- Supports the lower run of a drag chain behind a robot's traverse beam and holds the chain's fixed end.
- Datum: the chain's two M4 fixing threads, 36 mm apart across the chain. They lie 70 mm behind the beam's rear face; the chain's underside is 104 mm below the beam's top.
- The chain is 64 mm wide and 35 mm deep. Its lower run grows to 780 mm from the datum; it can carry itself over the last 300 mm.
- The beam is a steel tube with an 8 mm wall, 110 mm high.
- A moving striker and fixed stops use the rear face down to 44 mm below the beam's top.
- The tray must be earthed.
- Yearly need: 600.

The chain needs a shelf with a guard at its outer edge, and a channel of bent sheet gives both in one piece. I use 2 mm DC01, cut by laser, bent twice into back, floor and lip, and powder coated.

The floor is 112 mm wide, which leaves 8 mm between the chain and the lip. The lip is 14 mm high, enough to keep the chain from wandering off. The back rises 50 mm and ends 56 mm below the beam's top, clear of the striker and stops.

The tray is 556 mm long and reaches 511 mm past the chain's fixing; the chain carries itself beyond that. Four M5 screws at 160 mm pitch go into the tube's wall. Two 4.5 mm holes take the chain's screws from below, and a third near the end takes the earth screw, where the coating is masked.

CAD program (CadQuery, mm):

```python
"""Chain tray. Origin at the end by the chain's fixing, on the beam's rear face and under the floor; x runs along the beam, y away from it, z up.
The middle between the chain's two fixing threads lies at (45, 70, 2)."""

import cadquery as cq


def grid(us, vs):
    return [(u, v) for u in us for v in vs]


def row(first, pitch, count):
    return [first + k * pitch for k in range(count)]


CLEAR = {3: 3.4, 4: 4.5, 5: 5.5, 6: 6.6, 8: 9, 10: 11}  # ISO 273, medium
BEAM_W = 200
TRAY_X = 890
TRAY_L = 556
TRAY_W = 112
TRAY_BACK = 50
TRAY_LIP = 14
TRAY_SCREWS, TRAY_EARTH = grid(row(38, 160, 4), (38,)), (14, 38)
SHEET, BEND_R = 2, 2
TRAVERSE_CHAIN_X = 1030
TRAVERSE_CHAIN_Y = 170
TRAVERSE_CHAIN_SCREWS = grid((-95,), (-18, 18))

OUTER_R = BEND_R + SHEET

# Folded sheet: back, floor and lip
tray = (
    cq.Workplane("YZ")
    .moveTo(0, TRAY_BACK)
    .lineTo(0, OUTER_R)
    .tangentArcPoint((OUTER_R, -OUTER_R))
    .lineTo(TRAY_W - OUTER_R, 0)
    .tangentArcPoint((OUTER_R, OUTER_R))
    .lineTo(TRAY_W, TRAY_LIP)
    .lineTo(TRAY_W - SHEET, TRAY_LIP)
    .lineTo(TRAY_W - SHEET, OUTER_R)
    .tangentArcPoint((-BEND_R, -BEND_R))
    .lineTo(OUTER_R, SHEET)
    .tangentArcPoint((-BEND_R, BEND_R))
    .lineTo(SHEET, TRAY_BACK)
    .close()
    .extrude(TRAY_L)
)

# Clearance holes through the back
screws = cq.Workplane("XZ").pushPoints(TRAY_SCREWS).circle(CLEAR[5] / 2).extrude(-SHEET)
earth = cq.Workplane("XZ").pushPoints([TRAY_EARTH]).circle(CLEAR[4] / 2).extrude(-SHEET)

# Clearance holes through the floor for the chain's fixing
chain_screws = (
    cq.Workplane("XY", origin=(TRAVERSE_CHAIN_X - TRAY_X, TRAVERSE_CHAIN_Y - BEAM_W / 2, 0))
    .pushPoints(TRAVERSE_CHAIN_SCREWS)
    .circle(CLEAR[4] / 2)
    .extrude(SHEET)
)

result = tray.cut(screws).cut(earth).cut(chain_screws)
```
